Fixed upright on a delivery robot's top deck, this shaft carries the turning door. Heights are from the deck's surface.

The deck is 5 mm thick, with a 5.5 mm hole on the axis and three M4 threads at radius 15.5 mm, 120° apart. Two 6001 bearings (12 × 28 × 8 mm) sit one on the other from 16 to 32 mm up. Their inner rings are clamped from above by an M5 screw with a 1.2 mm washer. The turning hub round them has a 25 mm bore and comes down to 9 mm above the deck.

The door and its arm, 1 kg, hang 150 mm off the axis. A guest may pull the door outward with 50 N, 118 mm below the lower bearing's underside. The drive belt pulls sideways with 170 N at 15 mm up. 2,000 a year; the door must run true.

The bearing seat and its shoulder have to be true to each other, so they are turned in one chucking, from free-cutting steel that is then zinc plated.

A 44 mm foot, 4 mm thick, spreads the load on the deck and takes the three screws. Their heads end 6.2 mm up, below the hub. A 5.3 mm pilot, 3 mm long, centres it in the deck's hole. Above the foot a 16 mm column passes the hub's 25 mm bore and forms the shoulder at 16 mm, which touches only the inner ring. The 12 mm seat ends 0.3 mm short of the upper bearing's face, so the washer clamps the rings and not the shaft.

The weakest section is the foot of the seat, just below the end of the M5 tapping hole. A pull outward bends it against the door's weight, but an equally hard push inward bends it the same way as the weight: 1.5 + 50 × 0.118 = 7.4 N m. Over a section modulus of π × 12³ / 32 = 170 mm³ that is 44 MPa. The belt acts almost level with this section and adds next to nothing.

The part in FreeCAD (millimetres):

```python
"""Door spindle. z = 0 is the pilot's lower end, 3 mm below the deck's surface."""

from math import cos, radians, sin

import FreeCAD as App
import Part
from FreeCAD import Vector

WALL = 3
LEDGE_Z = 830
DECK_T = 5
UPRIGHT_L = 249
WAIST_Z = 279
WAIST_TOP = WAIST_Z + DECK_T
CARGO_Z = WAIST_TOP + UPRIGHT_L
CARGO_TOP = CARGO_Z + DECK_T
TOP_Z = CARGO_TOP + UPRIGHT_L
TOP_TOP = TOP_Z + DECK_T
CLEAR = {3: 3.4, 4: 4.5, 5: 5.5, 6: 6.6}  # clearance holes; a hole of the nominal size is tapped
SECTOR_T = 3
SECTOR_Z = LEDGE_Z - WALL - SECTOR_T
BEARING = (12, 28, 8)  # 6001
BEARING_Z = SECTOR_Z - 2 * BEARING[2]
SPINDLE_FOOT = (44, 4)


def polar(r, angle):
    """A point at an angle from the front, toward the right."""
    return r * sin(radians(angle)), -r * cos(radians(angle))


SPINDLE_SCREWS = [polar(15.5, 120 * k) for k in range(3)]


def rounds(d, low, high, at=((0, 0),)):
    """Round bosses or holes, d across."""
    return [Part.makeCylinder(d / 2, high - low, Vector(x, y, low)) for x, y in at]


POST_THREAD = 12


def tapped(d, pitch, depth, at, top):
    """Blind threads from the top downward, with the tap drill's run-out."""
    return rounds(d, top - depth, top, at) + rounds(d - pitch, top - depth - 3 * pitch, top, at)


def stepped(*steps, edge=0.5):
    """A turned piece from its (diameter, top) steps, standing on z = 0, with chamfered ends."""
    cylinders = []
    for (d, top), low in zip(steps, (0, *[top for _, top in steps])):
        cylinders += rounds(d, low, top)
    part = cylinders[0].multiFuse(cylinders[1:]).removeSplitter()
    ends = (0, steps[-1][1])
    circles = [
        e for e in part.Edges
        if isinstance(e.Curve, Part.Circle) and any(abs(e.CenterOfMass.z - z) < 1e-4 for z in ends)
    ]
    return part.makeChamfer(edge, circles)


SPINDLE_PILOT = 3
SPINDLE_STEPS = tuple((d, z + SPINDLE_PILOT) for d, z in ((CLEAR[5] - 0.2, 0), SPINDLE_FOOT, (16, BEARING_Z - TOP_TOP), (BEARING[0], SECTOR_Z - TOP_TOP - 0.3)))

part = stepped(*SPINDLE_STEPS)
for hole in tapped(5, 0.8, POST_THREAD, [(0, 0)], SPINDLE_STEPS[-1][1]):
    part = part.cut(hole)
for hole in rounds(CLEAR[4], 0, SPINDLE_STEPS[1][1], SPINDLE_SCREWS):
    part = part.cut(hole)

result = part.removeSplitter()
Part.show(result)
```
